- Ballast in the counterweight that rides inside a robot's column.
- The column is 220 mm square inside. Guides let the weight stray 2 mm toward any wall.
- Datum: column axis. On both Y walls a cable channel stands 25 mm inward and 50 mm wide, centred at X 29.
- Two M16 tie rods at (0, ±45) hold the stack between end plates.
- The stack may be 320 mm high and should weigh at least 85 kg.
- A fitter stacks it by hand, so no piece over 25 kg.
- It travels at 0.42 m/s, and it must never touch the cables' channels.
- 60 robots a year.

Cheap mass in little room means plain steel. S235 plate, flame-cut, needs no machining beyond the rod holes. Five slabs of 60 mm make a 300 mm stack.

The outline is 208 mm square. That leaves 6 mm to each wall, of which the guides use 2 and the stacking 1, and the rest covers a rough cut edge and a welded column. Two notches, 66 mm wide and 28 deep, pass the cable channels with 8 mm at the sides and 9 mm in front.

Each slab then has 39,100 mm² × 60 mm of steel, or 18.4 kg. Five give 92 kg, and one person can still lift a slab. Three slabs of 100 mm would weigh 31 kg each.

The Ø18 holes leave the M16 rods 2 mm of play, so the rods pass the whole stack easily. But a slab can turn on that play. The end plates' holes are as wide, so it may sit 2 mm off at each rod, 45 mm out, and 2 × 104 / 45 = 4.6 mm off at its corners. With the guides' 2 mm it would then rub on the wall. So the fitter lines up the sides of slabs and end plates along a straightedge, within 1 mm, before tightening the rods' nuts. The holes are drilled in a jig, and the slab is painted against rust.

The part in CadQuery (millimetres):

```python
"""Weight slab."""

import cadquery as cq


def grid(xs, ys):
    return [(x, y) for x in xs for y in ys]


def both(size, middle=0):
    return middle - size, middle + size


COLUMN = 260
WALL = 20
INSIDE = COLUMN / 2 - WALL
CHANNEL_X = 29
CHANNEL_W = 50
CHANNEL_H = 25
WEIGHT_SIDE = 208
SLAB_T = 60
WEIGHT_RODS = grid([0], both(45))
WEIGHT_ROD_HOLE = 18
WEIGHT_NOTCH = (CHANNEL_W + 16, INSIDE - CHANNEL_H - 9)  # round each lead channel: width, floor

half, (width, floor) = WEIGHT_SIDE / 2, WEIGHT_NOTCH

notches = (
    cq.Workplane("XY")
    .pushPoints(grid([CHANNEL_X], both(half)))
    .rect(width, 2 * (half - floor))
    .extrude(SLAB_T)
    .edges("|Z")
    .fillet(10)
)

slab = (
    cq.Workplane("XY")
    .box(WEIGHT_SIDE, WEIGHT_SIDE, SLAB_T, centered=(True, True, False))
    .cut(notches)
    .faces(">Z")
    .workplane(origin=(0, 0, SLAB_T))
    .pushPoints(WEIGHT_RODS)
    .hole(WEIGHT_ROD_HOLE)
)

result = slab
```
